Hoses leave a painting robot's hollow, air-purged arm through its side, and this cover must turn them along the arm and let little air escape. With x along the arm and z up from the shoulder axis, the opening spans x 375 to 470 and z 116 to 200 mm; M5 threads lie at (262, 57), (370, 69), (495, 81), (235, 227), (365, 227) and (500, 227), and a gasket keeps the cover 2 mm off the face. The hoses run on toward +x as a flat bundle 86 mm high and 68 deep, centred at z = 168 and 42 mm out from the face, and their woven sleeve begins at x = 505. Solvent mist settles on it outside, and a static spark could light the vapour, so its outside must drain charge to the earthed arm through less than 1 gigohm; 150 a year.

This is a thin hollow shape with a groove inside its mouth, which a mould could not release without loose cores. At 150 a year I sinter it from PA12 and paint it against the solvent. Plain paint on plastic would hold a charge, so the paint is dissipative and lies over a conductive primer; toothed washers under two of the foot's screws bite into the primer and earth it to the arm.

The outside slopes up from the shoulder end to full depth at x = 470. Behind it a hollow with walls of about 3 mm gives the hoses room to turn. From x = 480 to 521 the body is solid round an 86 x 68 mm passage.

A groove in that passage, 20 mm long and 2 mm deep all round, takes a foam bung that grips each hose and keeps the air in. It ends at 503, before the sleeve, because air would leak through the weave. The last 16 mm hold the sleeve's end.

Three screws go through a 3 mm foot. The upper three sit in deep counterbores with 4 mm under their heads.

CAD program (build123d, mm):

```python
"""Hose ramp. x and z are as in the brief; the arm's face lies at y = -100, and the cover stands out from it toward -y."""

import math
from typing import NamedTuple
from build123d import *

def point(axis, u, v, w):
    return Vector({"x": (w, u, v), "y": (u, w, v), "z": (u, v, w)}[axis])


def polar(r, angle, centre=(0, 0)):
    return centre[0] + r * math.cos(math.radians(angle)), centre[1] + r * math.sin(math.radians(angle))


def grid(us, vs):
    return [(u, v) for u in us for v in vs]


def disc(d, centre=(0, 0)):
    return [(*centre, d / 2)]


def shifted(ring, by):
    return [(u + by[0], v + by[1], *rest) for u, v, *rest in ring]


def corners(points):
    """The outline through corner points (u, v, radius)."""
    ring = []
    for a, b, c in zip(points[-1:] + points, points, points[1:] + points[:1]):
        r = b[2] if len(b) > 2 else 0
        p, q = (Vector(*a[:2]) - Vector(*b[:2])).normalized(), (Vector(*c[:2]) - Vector(*b[:2])).normalized()
        turn = q.cross(p).Z
        centre = Vector(*b[:2]) + (p + q) * (r / abs(turn) if r else 0)
        ring.append((centre.X, centre.Y, math.copysign(r, turn)))
    return ring


def oblong(u0, u1, v0, v1, r=0):
    return corners([(u0, v0, r), (u1, v0, r), (u1, v1, r), (u0, v1, r)])


def square(size, r=0, centre=(0, 0)):
    return shifted(oblong(-size / 2, size / 2, -size / 2, size / 2, r), centre)


def normals(ring):
    """The outward normal of the tangent that leaves each circle, in degrees."""
    return [math.degrees(math.atan2(b[1] - a[1], b[0] - a[0]) - math.acos(max(-1, min(1, (a[2] - b[2]) / math.dist(a[:2], b[:2])))))
            for a, b in zip(ring, ring[1:] + ring[:1])]


def inset(ring, by, least=3):
    if len(ring) == 1:
        return [(*ring[0][:2], ring[0][2] - by)]
    out, leaves = [], normals(ring)
    for (u, v, r), a, b in zip(ring, leaves[-1:] + leaves, leaves):
        turn = (b - a) % 360
        new = r - by if r < 0 or r - by >= min(least, r) else min(least, r)
        out.append((*polar((r - by - new) / math.cos(math.radians(turn / 2)), a + turn / 2, (u, v)), new))
    return out


def segments(ring):
    """Lines (start, end) and arcs (start, middle, end) of an outline."""
    if len(ring) == 1:
        return [tuple(polar(ring[0][2], a + k, ring[0]) for k in (0, 90, 180)) for a in (0, 180)]
    out, leaves = [], normals(ring)
    for c, following, a, b in zip(ring, ring[1:] + ring[:1], leaves[-1:] + leaves, leaves):
        turn = (b - a) % 360 if c[2] > 0 else -((a - b) % 360)
        if abs(c[2]) > 1e-9:
            out.append(tuple(polar(c[2], a + turn * k, c) for k in (0, 0.5, 1)))
        if math.dist(polar(c[2], b, c), polar(following[2], b, following)) > 1e-6:
            out.append((polar(c[2], b, c), polar(following[2], b, following)))
    return out


def band(path, width):
    """The outline of a strip along a centre line of corner points (u, v, radius)."""
    ways = [(Vector(*b[:2]) - Vector(*a[:2])).normalized() for a, b in zip(path, path[1:])]
    sides = [], []
    for spot, p, q in zip(path, ways[:1] + ways, ways + ways[-1:]):
        right = Vector(p.Y + q.Y, -p.X - q.X) * (width / 2 / (1 + p.dot(q)))
        for side, sign in zip(sides, (1, -1)):
            r = spot[2] + sign * math.copysign(width / 2, p.cross(q).Z) if len(spot) > 2 else 0
            side.append((spot[0] + sign * right.X, spot[1] + sign * right.Y, r))
    return corners(sides[0] + sides[1][::-1])


def wire_of(axis, parts, at):
    spots = [[point(axis, *p, at) for p in part] for part in parts]
    return Wire([Edge.make_line(*p) if len(p) == 2 else Edge.make_three_point_arc(*p) for p in spots])


def wire(axis, ring, at):
    if len(ring) == 1:
        return Wire.make_circle(ring[0][2], Plane(point(axis, *ring[0][:2], at), point(axis, 1, 0, 0), point(axis, 0, 0, 1)))
    return wire_of(axis, segments(ring), at)


def sketch(axis, ring, at):
    return Face(wire(axis, ring, at))


def prism(axis, ring, start, end):
    return Solid.extrude(sketch(axis, ring, start), point(axis, 0, 0, end - start))


def pad(axis, ring, start, end, mode=Mode.ADD):
    """Extrudes an outline in the part that is being built."""
    extrude(sketch(axis, ring, start), amount=abs(end - start), dir=point(axis, 0, 0, end - start).normalized(), mode=mode)


class Holes(NamedTuple):
    """kind: "tap", "clear" (for a screw of size d), "countersunk", "spot", "ream" or "drill"; sink: depth of the counterbore;
    turns: the holes are repeated at these angles about Z; place: the frame that they are given in; fine: a fine thread's pitch."""
    axis: str
    top: float
    floor: float
    spots: list
    d: float
    kind: str = "clear"
    sink: float = 0
    turns: tuple = (0,)
    place: Location = Location()
    fine: float = 0

    @property
    def pitch(self):
        return self.fine or PITCH[self.d]

    @property
    def drill(self):
        if self.kind == "tap":
            return round(self.d - self.pitch + 0.001, 1)
        return CLEARANCE[self.d] if self.kind in ("clear", "countersunk") else self.d

    @property
    def depth(self):
        return abs(self.top - self.floor)

    @property
    def drilled(self):
        return self.depth + (3 * self.pitch if self.kind == "tap" else {"spot": 0, "ream": 2}.get(self.kind, 0.5))

    def mouths(self):
        """A place at each mouth, z pointing out of the hole."""
        out = point(self.axis, 0, 0, self.top - self.floor)
        return [self.place * Rot(0, 0, a) * Location(Plane(point(self.axis, *s, self.top), point(self.axis, *polar(1, SEAM), 0), out)) for a in self.turns for s in self.spots]

    def solids(self):
        r = self.drill / 2
        if self.kind == "tap":
            mouth = [(r, -self.depth), (self.d / 2, -self.depth), (self.d / 2, 0)]
        elif self.kind == "countersunk":
            mouth = [(r, r - COUNTERSINK * self.d / 2), (COUNTERSINK * self.d / 2, 0)]
        else:
            mouth = [(r, -self.sink), (COUNTERBORE[self.d] / 2, -self.sink), (COUNTERBORE[self.d] / 2, 0)] if self.sink else [(r, 0)]
        hole = Solid.revolve(sketch("y", corners([(0, -self.drilled - r * DRILL_POINT * (self.kind != "spot")), (r, -self.drilled), *mouth, (0, 0)]), 0), 360, Axis.Z)
        return [hole.moved(place) for place in self.mouths()]


def machine(features):
    """Cuts pockets and holes in the part that is being built."""
    for feature in features:
        add(feature.solids(), mode=Mode.SUBTRACT, clean=False)


class Flat(NamedTuple):
    """A plate that is cut by laser, with its windows and its later holes; brushed: the edges of its outline are broken."""
    axis: str
    ring: list
    start: float
    end: float
    windows: tuple = ()
    cuts: tuple = ()
    brushed: bool = False


def gasket(axis, face, way, ring, window, spots, screw=5):
    """Closed-cell nitrile foam, drawn at its free thickness; the cover squeezes it by a third."""
    return Flat(axis, ring, *sorted((face, face + way * GASKET_T)), [window, *(disc(CLEARANCE[screw], at) for at in spots)])


PITCH = {3: 0.5, 4: 0.7, 5: 0.8, 6: 1, 8: 1.25, 10: 1.5, 12: 1.75, 16: 2, 24: 3}
CLEARANCE = {3: 3.4, 4: 4.5, 5: 5.5, 6: 6.6, 8: 9, 10: 11, 12: 13.5, 16: 17.5}
COUNTERBORE = {3: 6.5, 4: 8, 5: 10, 6: 11, 8: 15, 10: 18, 12: 20, 16: 26}
COUNTERSINK = 2.24  # ISO 10642
DRILL_POINT = math.tan(math.radians(31))
SEAM = 37
COVER_WALL = 3
GASKET_T, GASKET_GAP = 3, 2  # free and fitted
ARM_FRONT = -100
ARM_PAD = 236
HOSE_OPENING = oblong(375, 470, 116, 200, 25)
RAMP_X, RAMP_Z, RAMP_OUT, RAMP_MOUTH = (212, 470), (62, 92, ARM_PAD), -182, 521
RAMP_SPOTS = [(262, 57), (370, 69), (495, 81)]
RAMP_TOP_SPOTS = grid((235, 365, 500), [227])
RAMP_FOOT = corners([(RAMP_X[0], RAMP_Z[0] - 2, 10), (237, 44, 6), (RAMP_MOUTH, 72, 6), (RAMP_MOUTH, ARM_PAD, 4), (RAMP_X[0] - 12, ARM_PAD, 4)])
RAMP_RIB = [(474, 100, 3), (461, 222, 3)]
HOSE_PATH = [(480, 168), (745, 168, 250), (880, 200, 110), (972, 40, 260), (978, -140, 130), (1063, -298)]
HOSE_W = 86
HOSE_Y = (-176, -108)
BUNG_X = (483, 503)
BUNG_GROOVE = 2


def box_beyond(axis, start, end, size=3000):
    return prism(axis, square(size), start, end)


RAMP_SEAT = ARM_FRONT - GASKET_GAP
RAMP_HOLES, RAMP_TOP_HOLES = Holes("y", RAMP_SEAT - COVER_WALL, RAMP_SEAT, RAMP_SPOTS, 5), Holes("y", RAMP_OUT, RAMP_SEAT, RAMP_TOP_SPOTS, 5, sink=RAMP_SEAT - RAMP_OUT - 4)
RAMP_GASKET = gasket("y", ARM_FRONT, -1, RAMP_FOOT, inset(HOSE_OPENING, -8), RAMP_SPOTS + RAMP_TOP_SPOTS)


def hose_room(play):
    return prism("y", band(HOSE_PATH, HOSE_W + 2 * play), HOSE_Y[0] - play, HOSE_Y[1] + play)


BUNG_SEAT = inset(oblong(*HOSE_Y, HOSE_PATH[0][1] - HOSE_W / 2, HOSE_PATH[0][1] + HOSE_W / 2), -BUNG_GROOVE)

(start, knee), (low, high, top), wall = RAMP_X, RAMP_Z, COVER_WALL
side = corners([(start, low, 12), (knee, high), (RAMP_MOUTH, high, 4), (RAMP_MOUTH, top, 4), (start - 12, top, 4)])
plan = corners([(start - 30, RAMP_SEAT), (start - 30, RAMP_SEAT - 2), (knee, RAMP_OUT), (RAMP_MOUTH + 20, RAMP_OUT), (RAMP_MOUTH + 20, RAMP_SEAT)])
hollow = prism("y", inset(side, wall), RAMP_SEAT - wall, RAMP_OUT) & prism("z", shifted(plan, (0, wall + 0.2)), 0, 300) & box_beyond("x", start + 10, knee + 10)
with BuildPart() as ramp:
    add(prism("y", side, RAMP_SEAT, RAMP_OUT) & prism("z", plan, 0, 300))
    pad("y", RAMP_FOOT, RAMP_SEAT, RAMP_SEAT - wall)
    for rib in (RAMP_RIB, oblong(RAMP_MOUTH - 6, RAMP_MOUTH, high + 4, top - 4)):
        pad("y", rib, RAMP_OUT + 5, RAMP_OUT - 2)
    add(hollow - [prism("y", disc(18, at), RAMP_SEAT, RAMP_OUT) for at in RAMP_TOP_SPOTS], mode=Mode.SUBTRACT)
    pad("y", RAMP_GASKET.windows[0], RAMP_SEAT, RAMP_SEAT - wall, Mode.SUBTRACT)
    add(hose_room(0), mode=Mode.SUBTRACT)
    pad("x", BUNG_SEAT, *BUNG_X, Mode.SUBTRACT)
    machine([RAMP_HOLES, RAMP_TOP_HOLES])

result = ramp.part
```
